- Job: carry and seal the removable hatch over a survey drone's petrol tank.
- Datum: centre of the hatch opening, x aft. The opening is 160 × 116 mm with 20 mm corners, in a 1.0 mm pod shell.
- The shell curves: about 4 mm lower at 58 mm off the centre-line, and 7 mm lower at the opening's rear edge than at its front edge.
- The hatch is 1.6 mm thick and lies flush. M4 screws pass it at x −59 and +61, y ±43, inside the ring of tape, each with a nylon sealing washer under its head.
- EPDM foam tape, 6 mm wide and 5 mm thick, seals the hatch when squeezed to 3.5 mm.
- A frame's face stands at x −90, a bulkhead's at x +94.
- A 42 mm tank bung at x −30 must lift out; a 40 mm filler neck stands at x +38.
- Petrol splashes, rain, −20 to 45 °C. The hatch is opened for service.
- 60 a year.

The hatch needs a curved ledge that follows the shell, takes four screws and tolerates petrol. Sintered PA12 does all three without a tool, which suits 60 a year.

The ring reaches 10 mm outward under the shell, where it is 8 mm deep and gets bonded. Inward it forms a 10 mm ledge, wide enough for the 6 mm tape. The ledge's face lies 5.1 mm below the outside: 1.6 mm of hatch plus 3.5 mm of squeezed foam. About 4 mm of material remains below it. The tape named in the brief would not last here, as petrol swells and softens EPDM. The tape is a separate piece, so its designer is asked for self-adhesive NBR foam of the same 6 × 5 mm, which withstands petrol splashes. It is squeezed to the same 3.5 mm, and the ledge is drawn for that.

Four 11 mm bosses take melted-in M4 inserts, since threads cut in nylon would wear with repeated opening. Their tops stop 0.3 mm short of the hatch, so that tightening squeezes the foam but cannot crush it. The bosses stand in the corners, on local tabs, and the middle stays open for bung and neck. The front edge ends 0.1 mm from the frame, for a glue line.

The part in FreeCAD (millimetres):

```python
"""Tank sill. x runs aft from the drone's nose tip and z up from the ground: the brief's datum is at x 1152, where the shell's outside is at z 480."""

import math
import FreeCAD as App
import Part
from FreeCAD import Vector

POD_WALL = 1.0
HATCH_WALL = 1.6
GLUE = 0.1
SNUG = 0.08
DRAFT = 0.03
POD = [(0, 8, 293, 311, 302, 2.0), (14, 26, 274, 330, 304, 2.0), (50, 52, 250, 361, 311, 2.1), (120, 84, 228, 396, 327, 2.2), (250, 120, 212, 440, 360, 2.3),
       (450, 142, 207, 484, 400, 2.5), (700, 146, 206, 490, 412, 2.5), (1000, 146, 210, 485, 412, 2.5), (1200, 140, 224, 478, 408, 2.4),
       (1400, 118, 256, 458, 396, 2.4), (1610, 76, 304, 438, 378, 2.4)]


def smooth(rows, s):
    """The row at s, on curves that pass through the given rows and never overshoot them."""
    k = min(max(sum(r[0] <= s for r in rows) - 1, 0), len(rows) - 2)
    rate = lambda i: [(v - u) / (rows[i + 1][0] - rows[i][0]) for u, v in zip(rows[i], rows[i + 1])]
    slope = lambda i: rate(0) if i == 0 else rate(i - 1) if i == len(rows) - 1 else [2 * p * q / (p + q) if p * q > 0 else 0 for p, q in zip(rate(i - 1), rate(i))]
    h = rows[k + 1][0] - rows[k][0]
    t = (s - rows[k][0]) / h
    return [(1 + 2 * t) * (1 - t) ** 2 * a + t * (1 - t) ** 2 * h * p + t * t * (3 - 2 * t) * b + t * t * (t - 1) * h * q for a, b, p, q in zip(rows[k], rows[k + 1], slope(k), slope(k + 1))]


def hull(rows):
    """Half of a body's skin: (station, height, distance from the parting) for t from keel to crown."""
    def skin(s, t):
        _, w, z0, z1, mid, n = smooth(rows, s)
        up, out = -math.cos(math.pi * t), abs(math.sin(math.pi * t))
        r = (abs(up) ** n + out ** n) ** (-1 / n)
        return s, mid + ((z1 - mid) if up > 0 else (mid - z0)) * r * up * (1 - DRAFT * r * out), w * r * out
    return skin


def under(skin, s, t, depth):
    """The point of the section at s that lies depth under the skin."""
    at, tt = s, min(max(t, 0.004), 0.996)
    for _ in range(5 if depth else 1):
        a = [v - u for u, v in zip(skin(at - 0.25, tt), skin(at + 0.25, tt))]
        b = [v - u for u, v in zip(skin(at, tt - 0.003), skin(at, tt + 0.003))]
        n = (a[1] * b[2] - a[2] * b[1], a[2] * b[0] - a[0] * b[2], a[0] * b[1] - a[1] * b[0])
        length = math.sqrt(sum(v * v for v in n))
        p = [c - depth * v / length for c, v in zip(skin(at, t), n)]
        at += s - p[0]
    return p[1], p[2]


def curve(points):
    spline = Part.BSplineCurve()
    spline.interpolate(Points=points, Parameters=[float(k) for k in range(len(points))])
    return spline.toShape()


def steps(a, b, count):
    return [a + (b - a) * k / count for k in range(count + 1)]


def close_at_ends(start, end, count):
    near = (end - start) / count / 3
    return [start, *steps(start + near, end - near, count), end]


def along_x(s, b, h):
    return s, h, b


POD_SKIN = hull(POD)


def pod_layer(start, end, outer, inner, ts):
    """A layer of the pod's wall between two depths, on both sides of the crown or the keel, where ts ends."""
    def section(x):
        a, b = ([under(POD_SKIN, x, t, depth) for t in steps(*ts, 8)] for depth in (outer, inner))
        runs = [[Vector(x, side * y * (k < 8), z) for k, (z, y) in enumerate(run)] for run in (a, b) for side in (1, -1)]
        return Part.Wire([curve(runs[0]), curve(runs[1]), Part.makeLine(runs[1][0], runs[3][0]),
                          curve(runs[3]), curve(runs[2]), Part.makeLine(runs[2][0], runs[0][0])])
    return Part.makeLoft([section(x) for x in close_at_ends(start, end, round((end - start) / 30))], True, False, False, 8)


def solve(f, a, b):
    """Where f changes its sign between a and b."""
    for _ in range(24):
        a, b = ((a + b) / 2, b) if f(a) * f((a + b) / 2) > 0 else (a, (a + b) / 2)
    return a


def spot(skin, x, y):
    """A place on a hull's crown, with z along the outward normal."""
    t = solve(lambda t: skin(x, t)[2] - max(abs(y), 1), 0.5, 1)
    a, b, c = (Vector(*along_x(*skin(*q))) for q in ((x, t), (x + 1, t), (x, t + 0.002)))
    n = (c - a).cross(b - a)
    n = Vector(n.x, n.y * ((y > 0) - (y < 0)), n.z)
    n.normalize()
    x_dir = Vector(0, 1, 0).cross(n)
    x_dir.normalize()
    return App.Placement(Vector(x, y, a.z), App.Rotation(x_dir, n.cross(x_dir), n, "ZXY"))


def rod(at, d, z0, z1):
    """A cylinder on the z axis of a place."""
    return Part.makeCylinder(d / 2, z1 - z0, Vector(0, 0, z0)).transformed(at.toMatrix())


PLY = 3
FRAME_X = {"Rear spar frame": 1059, "Gear frame": 1246}  # front faces
HATCH = (1152, 160, 116, 20)  # middle, length, width, corner
HATCH_SCREWS = [(x, y) for x in (1093, 1213) for y in (-43, 43)]
LEDGE = 10
HATCH_LEVEL = 384
SEAL_GAP = 3.5  # for NBR foam tape, 5 thick before the hatch squeezes it
CROWN = (0.6, 1)


def hatch_cutter(grow):
    """A rounded block over the hatch's outline."""
    x, length, width, corner = HATCH
    length, width = length + 2 * grow, width + 2 * grow
    block = Part.makeBox(length, width, 250, Vector(x - length / 2, -width / 2, HATCH_LEVEL))
    return block.makeFillet(corner + grow, [e for e in block.Edges if e.BoundBox.ZLength > 1])


BOSS_DOWN = 1.9  # top of a boss, under the outside of the hatch
start = FRAME_X["Rear spar frame"] + PLY + GLUE
end = FRAME_X["Gear frame"] - 1
deep = 8

top = POD_WALL + GLUE + SNUG
clear = hatch_cutter(-LEDGE)
for x, y in HATCH_SCREWS:
    clear = clear.cut(Part.makeCylinder(11, 250, Vector(x, y, HATCH_LEVEL)))

ledge = pod_layer(start, end, top, top + deep, CROWN)
ledge = ledge.common(hatch_cutter(LEDGE))
ledge = ledge.cut(clear)
ledge = ledge.cut(pod_layer(start - 3, end + 3, 0, HATCH_WALL + SEAL_GAP, CROWN).common(hatch_cutter(0.3)))
for x, y in HATCH_SCREWS:
    at = spot(POD_SKIN, x, y)
    ledge = ledge.fuse(rod(at, 11, -13, -BOSS_DOWN)).removeSplitter()
    ledge = ledge.cut(rod(at, 5, -BOSS_DOWN - 6, 0)).cut(rod(at, 4.4, -14, 0))

result = ledge.removeSplitter()
Part.show(result)
```
